The skirt of a reception robot has a service door in its back, made as two halves that are bonded on the midplane and painted. This is the right half.

Heights are from the floor, widths from the midplane.

- Outside, it continues the skirt's given curved surface.
- The skirt's opening ends at 692.4 on top. A ledge about 8 mm wide, sunk 4.4 mm under the skin, runs round it.
- The left half has three pegs, 3 mm across and 3 long, at 350, 460 and 570, pointing across the joint. Prints may differ by 0.5% in length.
- One M6 screw with an 18 mm washer, at 671 on the midplane, into a seat 22 mm behind the skin.
- A magnet, 8 × 3, at 339, 110 out. It meets one in the skirt, whose face lies 6.5 mm under the skin.
- A fan, 60 mm square, holes 50 apart, centred at 618 on the midplane; it needs air.
- The door tilts out about its foot, pulled by a finger.

Twenty doors a year with wells, bosses and a double curve are a job for PA12 powder printing. The wall is 4 mm, so it lies on the sunk ledge with 0.4 mm of play, and grows to 7.5 mm in a 6 mm strip along the joint, to hold the peg sockets.

Only the middle socket is round. The outer two are slots, 1 mm longer than wide, that point at it, so that a difference in shrinkage doesn't keep the joint open: 0.5% of the 122 mm from the middle socket to the upper one is 0.61 mm, and with 0.15 mm of play round the peg, a slot takes a shift of 0.65 mm either way. Slots only 0.6 mm longer than wide would take 0.45 mm, which is 0.16 mm short.

To tilt, the door needs room above: its top edge stops 2.6 mm short of the opening, and the inner half of the wall is cut away over the last 3.2 mm. The screw's well is 19 mm deep and opens downward behind the skin, so the same hole is the finger grip. This half has one side of it.

Two bosses take the fan's screws, a pad holds the magnet, and slots and small holes in shallow recesses let the air through.

CAD program (CadQuery, mm):

```python
"""Door right."""

import math
import cadquery as cq

CLEAR = {3: 3.4, 4: 4.5, 5: 5.5, 6: 6.6, 8: 9}  # clearance hole of a screw
LEAD_IN = 0.5
BODY_ROWS = [
    (72, -266, 254, 244, 0.18), (150, -267, 251, 247, 0.18), (250, -267, 235, 247, 0.18), (350, -264, 208, 241, 0.18),
    (450, -258, 168, 229, 0.17), (550, -248, 120, 210, 0.17), (650, -235, 69, 184, 0.17), (725, -223, 36, 161, 0.16),
    (800, -209, 17, 139, 0.14), (875, -192, 23, 125, 0.10), (950, -170, 63, 125, 0.06), (1020, -144, 109, 147, 0.11),
    (1075, -118, 131, 176, 0.22), (1125, -83, 140, 199, 0.11), (1165, -47, 137, 191, -0.09), (1192, -4, 124, 145, -0.12),
    (1207, 30, 99, 102, 0), (1212, 52, 74, 70, 0)]
CREASE_Z = BODY_ROWS[0][0]
WAIST_Z = 725
WALL, THICK = 4, 7.5  # shell, and shell at laps and bonded joints
SEAM = 0.8
LAP = 8
BORDER = 12
PEG_D, PEG_L, PEG_PLAY = 3, 3, 0.3  # pegs that locate the sections
PEG_SLOT = 1  # sections shrink unlike, by up to 0.61 at the upper peg: a slot is so much longer than wide, and with the play takes 0.65 either way
DOOR_EDGE = [(-33, 692), (-31, 625), (-21, 560), (-4, 497), (24, 432), (57, 386), (87, 361), (122, 341), (156, 329), (200, 319), (270, 315)]
WELL_D = 18.6
WELL_FLOOR = 3
DOOR_WELL_Z = 671
DOOR_WELL_DEPTH, HOOK_W, HOOK_REACH = 19, 24, 11  # behind the skin the door's well opens downward, so that a finger hooks in it
DOOR_TOP_SEAM, DOOR_REBATE = 2.6, 3.2  # with this seam and a rebate behind its top edge, the door tilts out about its foot
PAD_D, PAD_DEPTH = 12, 6.5  # pads on which the covers bear
DOOR_MAGNETS = (339, 110)
VENT_COLUMNS = [(0, 34, 4), (-42.5, 17, 3), (42.5, 17, 3), (-71.5, 6, 2), (71.5, 6, 2)]  # y, length between the two end holes, vents
VENT_H = 8
VENT_DEPTH = 1.5
VENT_PITCH = 16
DOOR_VENT_Z = 618
VENT_HOLE, VENT_SLOT_H, VENT_BRIDGE = 2.5, 6, 3.5  # each vent is a round-ended recess with a hole at each end, and in all but the shortest between them a slot that stops VENT_BRIDGE short of each
DOOR_VENT_RISE = 7  # the rows curve up toward their ends
FAN_DEPTH = 14
WAIST_T = 6
WAIST_LOW = WAIST_Z - WAIST_T / 2
FAN_PITCH = 50
MAGNET_T = 3
MAGNET_HOLE = 8.1


def sin(degrees):
    return math.sin(math.radians(degrees))


def cos(degrees):
    return math.cos(math.radians(degrees))


def rod(place, d, z0, z1):
    """A cylinder from z0 to z1 at a place."""
    return cq.Workplane(place).workplane(offset=z0).circle(d / 2).extrude(z1 - z0)


def faired(rows, count):
    """Rows at even steps on a fair curve through the given ones."""
    steps = [math.dist(a, b) for a, b in zip(rows, rows[1:])]
    rates = [[(v - u) / h for u, v in zip(a, b)] for a, b, h in zip(rows, rows[1:], steps)]
    slopes = [[(p * k + q * h) / (h + k) for p, q in zip(a, b)] for a, b, h, k in zip(rates, rates[1:], steps, steps[1:])]
    slopes = [[2 * r - s for r, s in zip(rates[0], slopes[0])], *slopes, [2 * r - s for r, s in zip(rates[-1], slopes[-1])]]
    out = []
    for i in range(count):
        s, k = i * sum(steps) / (count - 1), 0
        while k < len(steps) - 1 and s > steps[k]:
            s, k = s - steps[k], k + 1
        t, h = s / steps[k], steps[k]
        out.append(tuple((1 + 2 * t) * (1 - t) ** 2 * a + t * (1 - t) ** 2 * h * p + t * t * (3 - 2 * t) * b + t * t * (t - 1) * h * q
                         for a, b, p, q in zip(rows[k], rows[k + 1], slopes[k], slopes[k + 1])))
    return out


BODY_TABLE = faired(BODY_ROWS, 400)
BODY_LEVELS = [r[0] for r in BODY_TABLE]


def body_row(z, depth=0):
    """Front, back, half width and bluntness at a height, so deep under the outer face."""
    if depth:
        near = [(body_row(z + depth * sin(a)), depth * cos(a)) for a in range(-88, 89, 4)]
        return max(r[0] + e for r, e in near), min(r[1] - e for r, e in near), min(r[2] - e for r, e in near), body_row(z)[3]
    k = min(max(sum(level <= z for level in BODY_LEVELS), 1), len(BODY_TABLE) - 1)
    a, b = BODY_TABLE[k - 1], BODY_TABLE[k]
    return [u + (v - u) * (z - a[0]) / (b[0] - a[0]) for u, v in zip(a[1:], b[1:])]


def egg_point(low, high, half, blunt, angle):
    """Along and across an egg-shaped outline from low to high; angle 0 is the blunt end."""
    return low + (high - low) * (1 + cos(angle) + blunt * sin(angle) ** 2) / 2, half * sin(angle)


def body_outline(z, depth):
    row = body_row(z, depth)
    points = [cq.Vector(*egg_point(*row, angle), z) for angle in range(54, 414, 18)]
    return cq.Wire.assembleEdges([cq.Edge.makeSpline(points, periodic=True, parameters=list(range(len(points) + 1)))])


def skirt_form(depth):
    """All that lies deeper than depth under the skirt's outer face, from the crease up."""
    top = WAIST_Z - SEAM / 2
    return cq.Workplane(obj=cq.Solid.makeLoft([body_outline(CREASE_Z + (top - CREASE_Z) * k / 11, depth) for k in range(12)]))


def skin_at(z, y):
    """The place on the back of the body: z points out of it, y up along it."""
    def x(z, y):
        row = body_row(z)
        return egg_point(*row, math.degrees(math.asin(y / row[2])))[0]
    out = cq.Vector(1, (x(z, y - 1) - x(z, y + 1)) / 2, (x(z - 2, y) - x(z + 2, y)) / 4)
    return cq.Plane(cq.Vector(x(z, y), y, z), cq.Vector(0, 0, 1).cross(out), out)


def beside(points, gap):
    """A line that runs gap to the right of the given one."""
    ways = [(cq.Vector(points[min(k + 1, len(points) - 1)]) - cq.Vector(points[max(k - 1, 0)])).normalized() for k in range(len(points))]
    return [(p[0] + way.y * gap, p[1] - way.x * gap) for p, way in zip(points, ways)]


def door_zone(gap, lower=0):
    """The door's outline seen from the side, grown by gap and with its top so much lower, right through the body."""
    edge, top = beside(DOOR_EDGE, gap), DOOR_EDGE[0][1] + gap - lower
    edge[0] = (edge[0][0], top)
    side = cq.Edge.makeSpline([cq.Vector(x, -300, z) for x, z in edge])

    # the arc that rounds the upper front corner touches the side where its centre lies a radius below the top
    radius = 12 + gap
    low, high = 0.0, 0.2
    for _ in range(50):
        middle = (low + high) / 2
        way = side.tangentAt(middle)
        inward = cq.Vector(-way.z, 0, way.x)
        centre = side.positionAt(middle) + inward * radius
        if centre.z > top - radius:
            low = middle
        else:
            high = middle
    side = side.trim(side.paramAt(middle), side.paramAt(1))

    corner = cq.Vector(edge[-1][0], -300, top)
    arc_start = cq.Vector(centre.x, -300, top)
    arc_middle = centre + (cq.Vector(0, 0, 1) - inward).normalized() * radius
    outline = cq.Wire.assembleEdges([
        side,
        cq.Edge.makeLine(side.endPoint(), corner),
        cq.Edge.makeLine(corner, arc_start),
        cq.Edge.makeThreePointArc(arc_start, arc_middle, side.startPoint()),
    ])
    return cq.Workplane(obj=cq.Solid.extrudeLinear(outline, [], cq.Vector(0, 600, 0)))


def box_between(low, high):
    return cq.Workplane("XY", origin=low).box(*(b - a for a, b in zip(low, high)), centered=False)


DOOR_WELL = skin_at(DOOR_WELL_Z, 0)
DOOR_VENTS = skin_at(DOOR_VENT_Z, 0)


def peg_sockets(pegs, datum):
    """The sockets of a bonded joint: a round one for its datum peg, and for the others slots that point at it."""
    sockets = cq.Workplane("XZ", origin=(0, -LEAD_IN, 0))
    for x, z in pegs:
        sockets = sockets.pushPoints([(x, z)])
        if (x, z) == datum:
            sockets = sockets.circle((PEG_D + PEG_PLAY) / 2)
        else:
            angle = math.degrees(math.atan2(datum[1] - z, datum[0] - x))
            sockets = sockets.slot2D(PEG_SLOT + PEG_D + PEG_PLAY, PEG_D + PEG_PLAY, angle)
    return sockets.extrude(-(PEG_L + LEAD_IN + PEG_PLAY))


LEFT_HALF = box_between((-300, -300, 0), (300, 0, WAIST_Z))


def vents(at, rise):
    """The recesses of a group of vents, and the openings in their floors."""
    rows = [((y, (1.5 - k) * VENT_PITCH + rise * (y / VENT_COLUMNS[-1][0]) ** 2), length) for y, length, count in VENT_COLUMNS for k in range(count)]
    recesses = cq.Workplane(at).workplane(offset=5)
    for middle, length in rows:
        recesses = recesses.pushPoints([middle]).slot2D(length + VENT_H, VENT_H)
    recesses = recesses.extrude(-45).cut(skirt_form(VENT_DEPTH))

    slots = [
        cq.Sketch().rect(length - 2 * VENT_BRIDGE, VENT_SLOT_H).vertices().fillet(1).moved(cq.Location(cq.Vector(*middle, 0)))
        for middle, length in rows if length > 2 * VENT_BRIDGE
    ]
    ends = [(y + s * length / 2, z) for (y, z), length in rows for s in (-1, 1)]
    openings = (
        cq.Workplane(at).workplane(offset=5)
        .placeSketch(*slots).extrude(-45)
        .pushPoints(ends).circle(VENT_HOLE / 2).extrude(-45)
    )
    return recesses, openings


def finger_hook(grow, z0, z1):
    """The room behind the skin under the door's well, grown by its wall."""
    room = cq.Sketch().rect(HOOK_W + 2 * grow, WELL_D + HOOK_REACH - 2 + 2 * grow).vertices().fillet(9 + grow)
    return (
        cq.Workplane(DOOR_WELL).workplane(offset=z0)
        .center(0, -HOOK_REACH / 2 - 1)
        .placeSketch(room)
        .extrude(z1 - z0)
    )


def door():
    """Its left half."""
    joint = door_zone(-LAP - 2).intersect(box_between((0, -BORDER / 2, 0), (300, BORDER / 2, WAIST_Z)))
    rebate_z = DOOR_EDGE[0][1] + SEAM / 2 - DOOR_TOP_SEAM - DOOR_REBATE
    rebate = skirt_form(WALL / 2).intersect(box_between((-300, -300, rebate_z), (300, 300, WAIST_LOW)))
    recesses, openings = vents(DOOR_VENTS, DOOR_VENT_RISE)

    # the well of its screw and the pad of its magnet
    magnet = skin_at(DOOR_MAGNETS[0], -DOOR_MAGNETS[1])
    well = rod(DOOR_WELL, WELL_D + 2 * WELL_FLOOR, -WALL / 2, -DOOR_WELL_DEPTH - WELL_FLOOR)
    well = well.union(finger_hook(WELL_FLOOR, -3, -DOOR_WELL_DEPTH - 1), clean=False)
    pad = rod(magnet, PAD_D, -WALL / 2, -PAD_DEPTH)
    well_hole = (
        rod(DOOR_WELL, WELL_D, 15, -DOOR_WELL_DEPTH)
        .union(rod(DOOR_WELL, CLEAR[6], 0, -DOOR_WELL_DEPTH - WELL_FLOOR - 1))
        .union(finger_hook(0, -WALL - 0.5, 2 - DOOR_WELL_DEPTH), clean=False)
    )
    magnet_hole = rod(magnet, MAGNET_HOLE, -PAD_DEPTH + MAGNET_T, -PAD_DEPTH - 1)

    fan_bosses = (
        cq.Workplane(DOOR_VENTS).workplane(offset=-FAN_DEPTH)
        .rarray(FAN_PITCH, FAN_PITCH, 2, 2).circle(9 / 2).extrude(FAN_DEPTH - 3)
        .rarray(FAN_PITCH, FAN_PITCH, 2, 2).circle(2.7 / 2).cutBlind(8.5)
    )

    return (
        skirt_form(0)
        .intersect(door_zone(-SEAM / 2, DOOR_TOP_SEAM - SEAM), clean=False)
        .cut(skirt_form(THICK), clean=False)
        .cut(skirt_form(WALL).cut(joint, clean=False), clean=False)
        .cut(rebate, clean=False)
        .union(well, clean=False)
        .union(pad, clean=False)
        .union(fan_bosses, clean=False)
        .cut(well_hole, clean=False)
        .cut(magnet_hole, clean=False)
        .cut(openings, clean=False)
        .cut(recesses, clean=False)
        .intersect(LEFT_HALF, clean=False)
    )


DOOR_PEGS = [(body_row(z, THICK / 2)[1], z) for z in (350, 460, 570)]
shell = door().mirror("XZ")
sockets = peg_sockets(DOOR_PEGS, DOOR_PEGS[1])

result = shell.cut(sockets, clean=False)
```
